- Job: long upright wall of a driverless vehicle's chassis; carries one sprung drive wheel and its lock.
- Datum: y rearward from the axle, z up from the floor.
- Floor plate top at z 38, bar under the deck at z 395; end walls' outer faces at y ±720. All are mild steel and stay joined to it for good.
- Drive: body 110 across at (0, 125), moving up to 22 mm with its rocker; its 148 flange enters from inside.
- Rocker pivot: pin end 20 across at (300, 70).
- Rocker stop: sleeve 20 across at (150, 100); must allow 11 mm each way.
- Lock: four M8 at y 11 and 33, z 289 and 341. Its inner jaw, y −100 to −2 and z 275 to 355, floats 4 mm into the wall's plane. Its 5 mm lead must get inside behind the lock.
- Loads: half of a 700 kg vehicle; 2500 N from the lock.
- 80 a year, indoors.

Everything here lies in one plane, so the wall is a laser-cut S235 plate, 1440 x 357 x 6 mm, which welds readily to floor, bar and end walls.

The drive's hole is 158 mm. That passes the 148 flange with 5 mm all round and leaves the 110 body 24 mm, where it moves 22. A strip of only 8 mm remains below the hole, and the floor plate is welded along it.

The stop's hole is 42 mm, 11 more than the sleeve on every side, so the wall itself limits the rocker. The pin gets 20.3 mm.

The floating jaw has a window of 104 x 90 mm, which leaves 5 mm above, below and in front. The lock's lead passes a second window of 80 x 110 mm just behind it. Four 9 mm holes take the lock's screws from inside. Two more windows of 200 x 110 mm lie at y ±360.

The model, in CadQuery:

```python
"""Side wall."""

import cadquery as cq

CLEARANCE = {3: 3.4, 4: 4.5, 5: 5.5, 6: 6.6, 8: 9, 10: 11, 12: 13.5}


def grid(x, y, at=(0, 0)):
    return [(at[0] + u * x / 2, at[1] + v * y / 2) for u in (-1, 1) for v in (-1, 1)]


DECK = 415
DECK_T = 8
FLOOR = 30
FLOOR_T = 8
TUB_L = 720
WALL_T = 6
BAR_T = 12
AXLE = 125
PIVOT = (300, 70)  # y and z; low, and behind the wheel on both sides, so that braking loads both wheels alike
STOP = (150, 100)
STOP_HOLE = 42
PIN_STEP = 20
DRIVE_HOLE = 158
CALIPER_AT = (-70, 315)
CALIPER_WAY = (110, 300, 80, 110)
FLOOR_TOP = FLOOR + FLOOR_T
DECK_LOW = DECK - DECK_T
WALL_TOP = DECK_LOW - BAR_T


def upright(left, right, low, high, t, windows=(), holes=()):
    """A plate that stands in the chassis, drawn lying: its y is the height above the floor."""
    wall = cq.Workplane("XY").box(right - left, high - low, t, centered=False).translate((left, low, 0))
    for x, y, w, h, *corner in windows:
        window = cq.Workplane("XY").center(x, y).rect(w, h).extrude(t)
        wall = wall.cut(window.edges("|Z").fillet(corner[0] if corner else 25))
    for points, d in holes:
        wall = wall.cut(cq.Workplane("XY").pushPoints(points).circle(d / 2).extrude(t))
    return wall


def jaw_window():
    """The caliper's inner jaw floats into it, as the wheel's load twists the rocker's fin toward the wall."""
    front, back = -CALIPER_PAD[0] - JAW_ROOM, CALIPER_BRIDGE[0] + 1
    return CALIPER_AT[0] + (front + back) / 2, CALIPER_AT[1], back - front, CALIPER_JAW[0] + 2 * JAW_ROOM, JAW_ROOM


def make_side_wall():
    return upright(-TUB_L, TUB_L, FLOOR_TOP, WALL_TOP, WALL_T,
                   [CALIPER_WAY, jaw_window(), *((y, 300, 200, 110) for y in (-360, 360))],
                   [([(0, AXLE)], DRIVE_HOLE), ([STOP], STOP_HOLE), ([PIVOT], PIN_STEP + 0.3),
                    ([(CALIPER_AT[0] + y, CALIPER_AT[1] + z) for y, z in CALIPER_HOLES], CLEARANCE[8])])


CALIPER_JAW = (80, 50)
CALIPER_BRIDGE = (68, 116)
CALIPER_PAD = (30, 50)
JAW_ROOM = 5
CALIPER_HOLES = grid(22, 52, (sum(CALIPER_BRIDGE) / 2, 0))

result = make_side_wall()
```
